Please design the overload element for our 6 A and 16 A circuit breakers; one piece has to serve both. It must not trip the latch at 1.13 times the rating, and must trip it at 1.45 times.

Its root sits under a copper strap whose flat underside is 5 mm long and 7.5 mm wide. Take x from the rear of that flat, and heights from its face. The latch's trip pin lies below, near x = 36.5, with its top 1.8 mm under the face. The pin has to be pushed 0.5 mm, with about 1.6 N, and the pieces give another 0.5 mm. A screw on the strap sets each breaker.

At 16 A the current leaves by a braid on the underside, from x = 24. At 6 A it flows instead through a 22 milliohm ribbon laid along the element.

The case leaves room to x = 43 and 15 mm of width. Yearly need: 250,000.

A strip that bends as it warms can sense the current and push the pin. I use clad strip TB20110, sheared to 39 x 6 x 1 mm and aged, with the side that grows most on top so that it bows down to the pin.

Its high resistivity makes it its own heater at 16 A. From strap to braid it has 1.1 µΩ·m x 19 mm / 6 mm² = 3.5 milliohms, which gives 16² x 0.0035 = 0.9 W. The 6 A ribbon gives 6² x 0.022 = 0.8 W, so the same strip suits both ratings.

At 1 mm thick it starts 0.8 mm above the pin, and trips after 0.8 + 0.5 + 0.5 = 1.8 mm. With 31.5 mm between strap and pin it bows about 0.02 mm per kelvin, so that takes some 90 K of even warming.

The root laps the whole 5 mm of the strap's flat. The tip runs 2.5 mm past the pin.

The model, in CadQuery:

```python
"""Bimetal. X runs toward the tip, and the rear of the strap's flat is at X = 21.5; Y points up, and the flat's face is at Y = 17.6.
As drawn it unlatches the lever when it would bow by 1.8: 0.8 of gap, 0.5 of travel, and 0.5 that strip and strap give under the latch's friction.
To DIN 1715 the 16 A strip is TB20110 (3.5 milliohms up to the braid), and the 6 A one the same with a heater.
At 1.13, 1.3 and 1.45 times the rating they bow by 1.3, 1.7 and 2.2; 1.2, 1.6 and 2."""

import cadquery as cq

STRAP_W = 6
BIMETAL_U = (21.5, 60.5)
BIMETAL_V = 17.6
BIMETAL_T = 1

result = (
    cq.Workplane("YZ", origin=(BIMETAL_U[0], 0, 0))
    .center(BIMETAL_V - BIMETAL_T / 2, 0)
    .rect(BIMETAL_T, STRAP_W)
    .extrude(BIMETAL_U[1] - BIMETAL_U[0])
)
```
